Through the middle of a music box's pinned cylinder runs this shaft, which turns it once a tune while the cylinder slides 3.15 mm along it. Measured from the left bearing's inner face, it runs in two 5 mm bores, 8 mm long, with inner faces at 0 and 464 mm; it carries a pinion (6 mm bore, 3 to 12), a wheel (6 mm bore, 449 to 463) and a stop cam (4 mm bore, 478.1 to 481.1), all of which it must drive, and the cylinder of about 1.7 kg on two 8 mm bores at 32 to 40 and 432 to 440. The pinion can take 375 N at its teeth and 2.6 N·m if the winder is forced, and the shaft may wander endways by less than 0.1 mm, or pins meet the wrong teeth; 60 are needed a year.

The bores step down toward both ends, so a single stepped shaft takes every piece from its own end. It is turned from C45 steel, 489.1 mm long, and its diameters are ground.

The middle is 7.95 mm, which gives the cylinder 0.05 mm to slide. At that size it sags about 0.06 mm at the cylinder's two bores; a 6 mm shaft would sag three times as much. The pinion and wheel press onto 6.02 mm seats against the ends of the 7.95 mm part, and the cam onto a 4.02 mm seat.

The journals are 4.95 mm. Their shoulders stand 463.94 mm apart, so there is 0.03 mm of play at each bearing. Forced winding bends the shaft to about 210 MPa under the pinion; with the torque that makes about 235 MPa, the highest stress in it, which C45 bears.

The model, in FreeCAD:

```python
"""Cylinder arbor, along z from its left end, which lies 8 mm outside the left bearing's inner face.

The bridges are its bearings. The constants in _X give each piece's left face, measured from the middle of the music box.
"""

import FreeCAD as App
import Part
from FreeCAD import Vector

PLAY = 0.05
TIGHT = 0.02
BRIDGE_T = 8
BRIDGE_X = (-244, 228)
END_PLAY = 0.03  # at each shoulder of the cylinder's arbor, set with the bridges; it keeps the teeth on one track
PINION_X = -233
PINION_T = 9
GREAT_X = 213
DETENT_X = 242.1
PLATE_T = 3


def stepped(*steps):
    """The half section of a shaft; each step is its diameter and the z at which it ends."""
    starts = [0] + [z for _, z in steps]
    return [(0, 0), *[(d / 2, z) for (d, end), start in zip(steps, starts) for z in (start, end)], (0, starts[-1])]


CYLINDER_ARBOR = stepped(
    (5 - PLAY, BRIDGE_T + END_PLAY),
    (6 + TIGHT, PINION_X + PINION_T - BRIDGE_X[0]),
    (8 - PLAY, GREAT_X - BRIDGE_X[0]),
    (6 + TIGHT, BRIDGE_X[1] - END_PLAY - BRIDGE_X[0]),
    (5 - PLAY, DETENT_X - BRIDGE_X[0]),
    (4 + TIGHT, DETENT_X + PLATE_T - BRIDGE_X[0]),
)

points = [Vector(x, 0, z) for x, z in CYLINDER_ARBOR]
section = Part.Face(Part.makePolygon(points + points[:1]))
result = section.revolve(Vector(0, 0, 0), Vector(0, 0, 1), 360)
Part.show(result)
```
